- The left wall of a hall shoe cabinet with two tilting flaps, one above the other. 10,000 a year.
- Datum: front lower corner of the inner face; (y to the rear, z up), mm.
- Flap pins with a 14 mm shank, 11 long: (21, 100), (21, 515).
- Flap stops on M6 inserts, 10 long, for 8 mm holes: (45.4, 273.3), (45.4, 688.3).
- Cross rail at z = 407.5: connector bolt at y = 40, dowels at 16 and 64.
- Top board, upper face at z = 830: bolts at (54 and 182, 822.5), dowels at (86 and 150, 822.5). Small things must not roll off sideways.
- Rear rim: dowels at (228.5, 769 and 801).
- Floor board below, 236 deep: dowels at y = 22 and 214, 5 × 40 screws at 70 and 166.
- Outside: 3.5 mm hook screws, 12 deep, at y = 46 and 190, z = 786 and 806.
- Bolts need 5 mm holes; dowels are 8 × 30.
- Loads (estimates): 480 N on a pin, 700 N on a stop, 30 N on a hook.
- White; no ready-faced board.

Almost everything here is a hole in the right place, so a CNC-routed panel suits: 15 mm MDF, 236 × 851 mm. It stands 21 mm above the top board to form the end of the tray, and its upper front corner is rounded to 20 mm.

The deepest holes in the inner face, for pins and inserts, are 12 mm and leave 3 mm, so nothing breaks through to the visible face. Connector bolts get 5 mm holes and dowels 8 mm, both 11 deep in the face. In the lower edge the dowel holes are 20 deep and the screw pilots 3.5 × 27.

The hook pilots, 2.5 × 12, come from the outside. Together with an inner hole they would be deeper than the board, so the two sets must not overlap. The nearest pair, a hook pilot and a top connector bolt, are 18 mm apart between centres.

The part in OpenSCAD (millimetres):

```openscad
// Left side.

$fn = 96;

DEPTH = 236;
BOARD = 15;
LEG_H = 140;
OPENING_H = 400;
RIM_UP = 21;
RIM_H = 100;
CORNER_R = 20;
FLOOR_Z = LEG_H + BOARD;
ROWS = [0, OPENING_H + BOARD];  // this and the next heights count from FLOOR_Z
UPRIGHT_H = ROWS[1] + OPENING_H;
SIDE_H = UPRIGHT_H + BOARD + RIM_UP;
CROSS_Z = OPENING_H + BOARD / 2;
TOP_Z = UPRIGHT_H + BOARD / 2;
RIM_Z = SIDE_H - RIM_H / 2;
RIM_Y = DEPTH - BOARD / 2;
BOLT_PILOT = 5;
DOWEL_D = 8;
FACE_DEEP = 11;
EDGE_DEEP = 20;
TOP_CAMS = [54, 182];
TOP_DOWELS = [86, 150];
CROSS_CAMS = [40];
CROSS_DOWELS = [16, 64];
RIM_DOWELS = [-32, 0];
SCREW_PILOT = 3.5;
SCREW_DEEP = 27;
BOTTOM_SCREWS = [70, DEPTH - 70];
BOTTOM_DOWELS = [22, DEPTH - 22];
INSERT_BORE = 8;
INSERT_DEEP = 12;
PIVOT_Y = 21;  // close behind the front, so that its lower edge clears the sill
PIVOT_Z = 100;  // low, so that the heels of 305 mm shoes swing under the board above
TRACK_R = 175;
STOP_ANGLE = 82;  // the stop stands in a curved track of the bracket
STOP_Y = PIVOT_Y + TRACK_R * cos(STOP_ANGLE);
STOP_Z = PIVOT_Z + TRACK_R * sin(STOP_ANGLE);
SHANK_D = 14;
HOOK_HOLES = [22, 42];
HOOK_PILOT = 2.5;
HOOK_DEEP = 12;
HOOK_YS = [46, DEPTH - 46];
HOOK_Z = 919;
EPS = 0.01;

// The inner face lies at x = 0.
module board() {
    translate([-BOARD, 0, 0])
        rotate([90, 0, 90])
            linear_extrude(BOARD)
                hull() {
                    square([DEPTH, SIDE_H - CORNER_R]);
                    translate([CORNER_R, 0]) square([DEPTH - CORNER_R, SIDE_H]);
                    translate([CORNER_R, SIDE_H - CORNER_R]) circle(CORNER_R);
                }
}

// A blind hole, down from z = 0.
module hole(d, deep) {
    translate([0, 0, -deep]) cylinder(h = deep + EPS, d = d);
}

module inner_hole(y, z, d, deep) {
    translate([0, y, z]) rotate([0, 90, 0]) hole(d, deep);
}

module lower_hole(y, d, deep) {
    translate([-BOARD / 2, y, 0]) rotate([180, 0, 0]) hole(d, deep);
}

module outer_hole(y, z, d, deep) {
    translate([-BOARD, y, z]) rotate([0, -90, 0]) hole(d, deep);
}

difference() {
    board();

    // Holes for the pivots, the stops and the cross rail, in the inner face.
    for (row = ROWS) {
        inner_hole(PIVOT_Y, row + PIVOT_Z, SHANK_D, INSERT_DEEP);
        inner_hole(STOP_Y, row + STOP_Z, INSERT_BORE, INSERT_DEEP);
    }
    for (y = CROSS_CAMS) inner_hole(y, CROSS_Z, BOLT_PILOT, FACE_DEEP);
    for (y = CROSS_DOWELS) inner_hole(y, CROSS_Z, DOWEL_D, FACE_DEEP);

    // Holes for the top board and the rim, in the inner face.
    for (y = TOP_CAMS) inner_hole(y, TOP_Z, BOLT_PILOT, FACE_DEEP);
    for (y = TOP_DOWELS) inner_hole(y, TOP_Z, DOWEL_D, FACE_DEEP);
    for (z = RIM_DOWELS) inner_hole(RIM_Y, RIM_Z + z, DOWEL_D, FACE_DEEP);

    // Holes in the lower edge.
    for (y = BOTTOM_SCREWS) lower_hole(y, SCREW_PILOT, SCREW_DEEP);
    for (y = BOTTOM_DOWELS) lower_hole(y, DOWEL_D, EDGE_DEEP);

    // Holes for the hooks, in the outer face.
    for (y = HOOK_YS, z = HOOK_HOLES)
        outer_hole(y, HOOK_Z - FLOOR_Z + z, HOOK_PILOT, HOOK_DEEP);
}
```
